Inside a motor's encoder, this spindle turns the glass code disc. Datum: the encoder base's mounting face; z away from the motor.

- Two bearings, 8 × 16 × 5, at z 1.5 to 6.5 and 7.5 to 12.5, bonded on. A spring between their outer rings preloads them with 10 N.
- A driving hub on the motor side: bore 8.07 with a flat 3.38 from the axis between z −4.5 and −1.5. It must stop on the spindle at z −4.5, and an M3 × 8 screw through its 2 mm flange holds it. Its other end bears on the first bearing's inner ring at z 1.5.
- Code disc: 26 across, bore 8, 1 thick, underside at z 16. It is centred to 0.003 while turning, then bonded.
- A screwdriver must be able to turn the spindle through a 5 mm hole in the board at z 19.5.
- 5000 rpm, about 16 N across from the coupling.
- One per motor, 10,000 a year.

Everything but the flat and the slot is round, so the part is turned from 303 bar, which cuts cleanly and does not rust.

The journal is 7.97, leaving 0.03 for adhesive in the bearings. It runs from z −4.5 to a shoulder of 10.4 at z 12.5, which bears on the inner ring only. Since the hub stops on the spindle's end, that length also fixes how far the bearings are drawn onto their spring.

The disc rests on an 18 mm flange, wide enough to hold the glass square. Its pilot is only 7.9 across: the 0.1 of play lets the disc be pushed true before the adhesive cures.

The hub drives the spindle by a flat 3.3 from the axis. The M3 thread is 7 deep, and the screw uses 6. A slot 1.5 wide and 1 deep in the top takes the screwdriver.

The model, in CadQuery:

```python
"""Spindle."""

from math import radians, tan
import cadquery as cq

BOND = 0.03  # play of a round seat that is glued
PITCH = {2.5: 0.45, 3: 0.5, 4: 0.7, 5: 0.8}
SPINDLE_BEARING = (8, 16, 5)
SPINDLE_SPRING_ROOM = 1
LIP = 1.5
SPINDLE_FLAT, SPINDLE_SHOULDER, SPINDLE_SLOT, SPINDLE_SLOT_DEPTH = 3.3, 10.4, 1.5, 1
DISC_BORE = 8
DISC_THICK = 1
DISC_SEAT = 18
DISC_AT = 16
DISC_PILOT = DISC_BORE - 0.1  # the play in which the disc is centred
HUB_FLANGE, HUB_FLANGE_AT = 2, -6.5
SPINDLE_END = HUB_FLANGE_AT + HUB_FLANGE


def slope(height, angle):
    return height * tan(radians(angle))


SPINDLE_TAP = (3, 7, 8.5)


def section(*corners):
    """Half a section (radius, z), to be revolved about z."""
    return cq.Workplane("XZ").polyline(corners).close()


def tapped(size, thread, drilled):
    """A blind tapped hole that runs down from z = 0."""
    core = (size - PITCH[size]) / 2
    return section(
        (0, 0), (size / 2, 0), (size / 2, -thread), (core, -thread), (core, -drilled), (0, -drilled - slope(core, 20))
    ).revolve(360, (0, 0, 0), (0, 1, 0))


SPINDLE_HUB = LIP + 2 * SPINDLE_BEARING[2] + SPINDLE_SPRING_ROOM
SPINDLE_JOURNAL = SPINDLE_BEARING[0] - BOND
SPINDLE_PROFILE = [
    (SPINDLE_JOURNAL / 2 - 0.3, SPINDLE_END), (SPINDLE_JOURNAL / 2, SPINDLE_END + 0.3), (SPINDLE_JOURNAL / 2, SPINDLE_HUB),
    (SPINDLE_SHOULDER / 2, SPINDLE_HUB), (SPINDLE_SHOULDER / 2, DISC_AT - 2), (DISC_SEAT / 2, DISC_AT - 2), (DISC_SEAT / 2, DISC_AT),
    (DISC_PILOT / 2, DISC_AT), (DISC_PILOT / 2, DISC_AT + DISC_THICK), (DISC_PILOT / 2 - 0.3, DISC_AT + DISC_THICK + 0.3),
]
SPINDLE_TOP = SPINDLE_PROFILE[-1][1]
FLAT_END = -0.5

flat = cq.Workplane("XY").box(10, 5, 10, centered=(True, False, False)).translate((0, SPINDLE_FLAT, FLAT_END - 10))
tap = tapped(*SPINDLE_TAP).rotate((0, 0, 0), (1, 0, 0), 180).translate((0, 0, SPINDLE_END))
# A screwdriver in this slot turns the spindle until the coupling meets
slot = (
    cq.Workplane("XY")
    .box(DISC_BORE, SPINDLE_SLOT, SPINDLE_SLOT_DEPTH, centered=(True, True, False))
    .translate((0, 0, SPINDLE_TOP - SPINDLE_SLOT_DEPTH))
)

spindle = (
    section((0, SPINDLE_END), *SPINDLE_PROFILE, (0, SPINDLE_TOP))
    .revolve(360, (0, 0, 0), (0, 1, 0))
    .cut(flat)
    .cut(tap)
    .cut(slot)
)

result = spindle
```
